Design the coil that magnetises one pole of a four-pole alternator rotor turning at 1,500 rpm; 200 are needed a year. Measured from the shaft axis, the pole's neck is 124 mm wide and 400 mm long and rises from a flat at 96 mm to the underside of a 196 mm wide shoe at 150 mm, with a 3 mm copper plate, 120 mm wide at the neck, on each end face; the neighbouring poles stand at 90 degrees, and M8 bolts for wedges between the coils run down the 45 degree diagonals. Four coils in series take 60 A, each must give at least 6,000 ampere-turns, and the insulation is class H.

6,000 ampere-turns at 60 A means at least 100 turns. I wind 110 turns of enamelled copper strip, 4 × 3 mm, in layers: 6,600 ampere-turns at 5 A/mm². They take 1,320 mm² of a section 31 mm wide and 54 mm high, and the rest goes to enamel, varnish, glass filling and, between the coil and the iron, 0.2 mm aramid paper. Over its enamel the strip is about 4.1 × 3.1 mm: 13 turns and two papers take 53.7 mm of the height, and nine layers and one paper take 28.1 mm of the width. The ninth layer has only six turns: glass strip fills its other places, and varnished glass tape round the outside makes up the last 2.9 mm, so that the wedges bear on a firm side.

The coil fills the whole height from the flat to the shoe. At 186 mm wide it stays 5 mm inside each edge of the shoe, which therefore holds its long sides against being thrown outward. The opening is 124 × 412 mm: close on the neck's sides, and 3 mm clear of the copper plate at each end, or 1 mm where the plate's corners face the opening's 6 mm radii.

The lower outer edge is stepped back by 4 mm. With a square corner the coil would come within 2.1 mm of the diagonal, inside the M8 bolt's 4 mm radius. Stepped back, it clears the bolt by about 1 mm.

The part in FreeCAD (millimetres):

```python
"""Field coil."""

import FreeCAD as App
import Part
from FreeCAD import Vector

CORE_L = 400
POLE_W = 124
POLE_ROOT = 96
POLE_NECK = 150
COIL_BUILD = 31


def centred(w, h, r):
    """A block from POLE_ROOT to POLE_NECK, centred on the Z axis, with rounded upright edges."""
    block = Part.makeBox(w, h, POLE_NECK - POLE_ROOT, Vector(-w / 2, -h / 2, POLE_ROOT))
    return block.makeFillet(r, [e for e in block.Edges if e.BoundBox.ZLength > 1])


coil = centred(CORE_L + 2 * COIL_BUILD + 12, POLE_W + 2 * COIL_BUILD, COIL_BUILD + 6)
bottom = [e for e in coil.Edges if e.CenterOfMass.z < POLE_ROOT + 0.01]
coil = coil.makeChamfer(4, bottom)  # the outer layers step back from the wedges' bolts
coil = coil.cut(centred(CORE_L + 12, POLE_W, 6))

result = coil
Part.show(result)
```
